- Carries a friction wheel at one end and a sensor magnet at the other, in the travel encoder of an inspection carriage.
- Datum: outer face of the first bearing, z = 0, positive towards the sensor.
- Two 684 bearings (4 x 9 x 4) at z 0 to 4 and 10 to 14, glued in; inner rings Ø5.6 outside.
- Friction wheel: bore 4, from z −13.2 to −4.8, M3 set screw at z −7.2. A rubber tyre pushes it sideways with 5 N at z −11.2.
- Magnet: ring 6 x 2 x 3, magnetised across, as close as is safe to a closed wall at z 17.8. The sensor is behind the wall.
- Up to about 100 rpm; spray water at the wheel's end.
- 200 a year.

The shaft must run true and leave the magnet's field alone, so it is 303 stainless: nearly non-magnetic, and easy to turn. The bearing seats are ground to 3.98 mm, which leaves 0.02 mm for glue.

Between the bearings a 5.4 mm shoulder, 6 mm long, sets their distance. It is smaller than the 5.6 mm inner rings, so it touches nothing that stands still.

A flat 0.4 mm deep and 4 mm long takes the set screw, and keeps its burr out of the wheel's bore. At the middle of the first bearing the overhung wheel bends the shaft by 5 × (11.2 + 2) = 66 N mm, about 11 MPa, so 4 mm is ample.

Past the second bearing, a 1.94 mm stub 3 mm long carries the magnet from z 14.3 to 17.3. That leaves 0.5 mm to the wall.

The part in CadQuery (millimetres):

```python
"""Encoder shaft. Z points towards the sensor; the brief's z = 0 lies at Z = -12 here."""

import cadquery as cq

LEAD_IN = 0.3  # chamfer on the ends of shaft and stub
GLUE_GAP = 0.02  # play of the encoder's bearings, for retaining compound
FLAT_DEPTH, FLAT_L = 0.4, 4  # under the set screw
DRIVE_X = -25.2
TYRE_GROOVE_W = 2.5
COLLAR_W = 4.4
COLLAR_LIP_L = 0.8
COLLAR_STEP_L = 0.5
ROLLER_W = COLLAR_LIP_L + TYRE_GROOVE_W
COLLAR_RIM_Z = ROLLER_W + COLLAR_STEP_L
COLLAR_SCREW_Z = COLLAR_RIM_Z + COLLAR_W / 2
HOUSING_X = (-12, 17)
SHAFT_BORE, SHAFT_SHOULDER_D, SHAFT_STUB_D, SHAFT_END = 4, 5.4, 1.94, 2.3
SHAFT_D = SHAFT_BORE - GLUE_GAP
SHAFT_BEARING_W = 4
SHAFT_BEARING_X = (HOUSING_X[0], -2)
TARGET_T = 3


shaft = (
    cq.Workplane("XY", origin=(0, 0, DRIVE_X))
    .circle(SHAFT_D / 2)
    .extrude(SHAFT_END - DRIVE_X)
    .faces("<Z or >Z")
    .edges()
    .chamfer(LEAD_IN)
)
shoulder = (
    cq.Workplane("XY", origin=(0, 0, SHAFT_BEARING_X[0] + SHAFT_BEARING_W))
    .circle(SHAFT_SHOULDER_D / 2)
    .extrude(SHAFT_BEARING_X[1] - SHAFT_BEARING_X[0] - SHAFT_BEARING_W)
)
stub = (
    cq.Workplane("XY", origin=(0, 0, SHAFT_END))
    .circle(SHAFT_STUB_D / 2)
    .extrude(TARGET_T)
    .faces(">Z")
    .edges()
    .chamfer(LEAD_IN)
)
flat = cq.Workplane(
    "XY", origin=(-SHAFT_D + FLAT_DEPTH, 0, DRIVE_X + COLLAR_SCREW_Z)
).box(SHAFT_D, SHAFT_D, FLAT_L)

result = shaft.union(shoulder).union(stub).cut(flat)
```
